Two parallel shafts raise a robot's deck through cranks on their ends, and one design should serve for both. From the shaft's middle, the bearings (bore 20, 14 wide) have their inner faces at 128 mm on each side. The cranks (bore 20, 16 wide, 6 mm keys) start at 146.5 mm. A sprocket (bore 25, 8 mm key) sits from 89.6 to 109.6 mm on one side. On the front shaft only, a gearbox with a 25 mm hollow output, 92 mm long and with an 8 mm key, is centred at 42 mm on that same side and brings in 140 Nm, and 200 Nm at its peak. Each crank's roller takes up to 2.7 kN at 170 mm from the middle. Both cranks must point the same way. Yearly need: 400.

Bright C45 bar keeps its 25 mm between the bearings and is turned to 20 mm at the ends, 324 mm long in all. The shoulders at 128 mm locate the bearings.

Two spots are critical: the ends and the gearbox's keyway. The roller acts 35 mm outside the bearing's middle, so 2.7 kN × 35 mm = 95 Nm, and a 20 mm section sees about 120 MPa in bending. With both rollers loaded, the 95 Nm run on between the bearings, and the section that the gearbox's keyway leaves, about 1,250 mm³ in bending, sees 76 MPa. There the peak of 200 Nm, across about 2,800 mm³ in torsion, adds 71 MPa of shear; together that is √(76² + 3 × 71²) = 145 MPa. C45 bears both without hardening.

All keyways lie in one line and are milled in one set-up, which phases the two cranks. Those for the cranks run out at the ends. The gearbox's keyway is cut in the rear shaft too, where it stays empty, so there is only one part to make and stock. The ends stop 0.5 mm inside the cranks' outer faces.

The model, in build123d:

```python
"""Lift shaft."""

import math
from collections import namedtuple
from functools import cache
from build123d import *

SIDES = (1, -1)
WALL_X = 128
BEARING_BORE = 20
BEARING_WIDE = 14
SEAT_D = BEARING_BORE + 0.01
SPACER_LONG = 4.5
TOOTH_WIDE = 7.2
SHAFT_D = 25
CHAIN_X = 106
SPROCKET_LONG = 20
SPROCKET_X = CHAIN_X + TOOTH_WIDE / 2  # its outer face; the hub points inward
CRANK_X = WALL_X + BEARING_WIDE + SPACER_LONG
CRANK_THICK = 16
SHAFT_END = CRANK_X + CRANK_THICK - 0.5
WORM_X = 42
Key = namedtuple("Key", "wide high deep long")  # DIN 6885; deep: the keyway in the shaft
CRANK_KEY = Key(6, 6, 3.5, 14)
WORM_KEY, SPROCKET_KEY = Key(8, 7, 4, 63), Key(8, 7, 4, 18)


def outline(points, plane=Plane.XY):
    """A face through the corners (u, v) or (u, v, radius)."""
    ends = []
    for before, here, after in zip(points[-1:] + points[:-1], points, points[1:] + points[:1]):
        p, radius = Vector(here[:2]), here[2] if len(here) > 2 else 0
        a, b = (Vector(before[:2]) - p).normalized(), (Vector(after[:2]) - p).normalized()
        half = math.radians(a.get_angle(b)) / 2
        reach = radius / math.tan(half)
        ends.append((p + a * reach, p + (a + b).normalized() * (radius / math.sin(half) - radius) if radius else None, p + b * reach))
    edges = []
    for (start, middle, end), following in zip(ends, ends[1:] + ends[:1]):
        if middle is not None:
            edges.append(Edge.make_three_point_arc(start, middle, end))
        if (following[0] - end).length > 1e-6:
            edges.append(Edge.make_line(end, following[0]))
    face = Face(Wire(edges))
    return plane * (face if face.normal_at().Z > 0 else -face)


def window(u0, u1, v0, v1, radius=0, plane=Plane.XY):
    return outline([(u0, v0, radius), (u1, v0, radius), (u1, v1, radius), (u0, v1, radius)], plane)


def broken(profile):
    """A turned profile of (radius, z) or (radius, z, chamfer), with its chamfers written out."""
    points = []
    for before, here, after in zip(profile[-1:] + profile[:-1], profile, profile[1:] + profile[:1]):
        p = Vector(here[:2])
        for q in (before, after) if len(here) > 2 else ():
            v = p + (Vector(q[:2]) - p).normalized() * here[2]
            points.append((v.X, v.Y))
        if len(here) == 2:
            points.append(here)
    return points


def lathe(profile):
    """Revolves a turned profile about z."""
    revolve(outline(broken(profile), Plane.XZ), Axis.Z)


def keyseat(key, d, middle, long=None):
    """The keyway in a shaft along z, on its +x side."""
    long = long or key.long
    extrude(window(-key.wide / 2, key.wide / 2, middle - long / 2, middle + long / 2, key.wide / 2, Plane.YZ.offset(d / 2 - key.deep)), key.high, mode=Mode.SUBTRACT)


LIFT_SHAFT = [(0, -SHAFT_END), (SEAT_D / 2, -SHAFT_END, 0.8), (SEAT_D / 2, -WALL_X), (SHAFT_D / 2 - 0.01, -WALL_X, 0.5), (SHAFT_D / 2 - 0.01, WALL_X, 0.5),
              (SEAT_D / 2, WALL_X), (SEAT_D / 2, SHAFT_END, 0.8), (0, SHAFT_END)]
CRANK_KEY_AT, SPROCKET_KEY_AT = SHAFT_END - 0.5 - CRANK_KEY.long / 2, SPROCKET_X - SPROCKET_LONG / 2
SHAFT_KEYSEATS = [(WORM_KEY, SHAFT_D, WORM_X, WORM_KEY.long), (SPROCKET_KEY, SHAFT_D, SPROCKET_KEY_AT, SPROCKET_KEY.long),
                  *[(CRANK_KEY, BEARING_BORE, s * (CRANK_KEY_AT + CRANK_KEY.wide / 2), CRANK_KEY.long + 2 * CRANK_KEY.wide) for s in SIDES]]


@cache
def make_lift_shaft():
    """Front and rear shaft are alike; all keyways lie in one line, which phases the cranks. Bearings and cranks are pressed on at the bench."""
    with BuildPart() as shaft:
        lathe(LIFT_SHAFT)
        for seat in SHAFT_KEYSEATS:
            keyseat(*seat)
    return shaft.part


result = make_lift_shaft()
```
